- Seals the battery hatch in the flat deck of an outdoor robot against rain and dust, at up to 40 °C. The lid comes off for every battery change.
- Datum: centre of the lid, x along the robot.
- Deck opening: 212 × 162 mm, corners R4, centred on the datum. The gasket is glued to the deck around it and stays there when the lid comes off.
- Lid: 238 × 184 mm outside, corners R14. Its rim is 13 mm wide at the two ends and 5 mm along the two long sides.
- Two clamps, one on each long side at x = 14 mm, seat on the deck and hold the rim 2 mm above it. They stand 0.5 mm off the lid's sides.
- The battery pack is lifted straight up through the opening.
- 40 a year.

Two clamps have to close a rim more than 800 mm round, so the seal must give way under little force. Solid rubber would need many times that force. I use closed-cell foam, 3 mm thick, which the 2 mm gap squeezes by a third.

The outside follows the lid, 238 × 184 mm with R14 corners, so nothing reaches the clamps. The cut-out is 214 × 170 mm. That keeps the foam 1 mm back from the opening at the ends and 4 mm at the sides, out of the pack's way. The band is 12 mm wide at the ends. Along the sides it is 7 mm, so at least 4.5 mm of the lid's 5 mm rim lands on foam even when the lid sits against a clamp.

It is one flat ring cut from sheet, with no joints in the corners to leak.

CAD program (CadQuery, mm):

```python
"""Lid gasket."""

import cadquery as cq

FOAM_SHEET = 3
TRAY_HALF = 92
PLUG_ROOM = 28
HATCH_L = 2 * TRAY_HALF + PLUG_ROOM
LID = (HATCH_L + 26, 184, 17)


def block(x0, x1, y0, y1, z0, z1, r):
    return (
        cq.Workplane("XY", origin=((x0 + x1) / 2, (y0 + y1) / 2, z0))
        .rect(x1 - x0, y1 - y0)
        .extrude(z1 - z0)
        .edges("|Z")
        .fillet(r)
    )


x, y, room = LID[0] / 2, LID[1] / 2, HATCH_L / 2 + 1
gasket = block(-x, x, -y, y, 0, FOAM_SHEET, 14).cut(
    block(-room, room, 7 - y, y - 7, 0, FOAM_SHEET, 7)
)

result = gasket
```
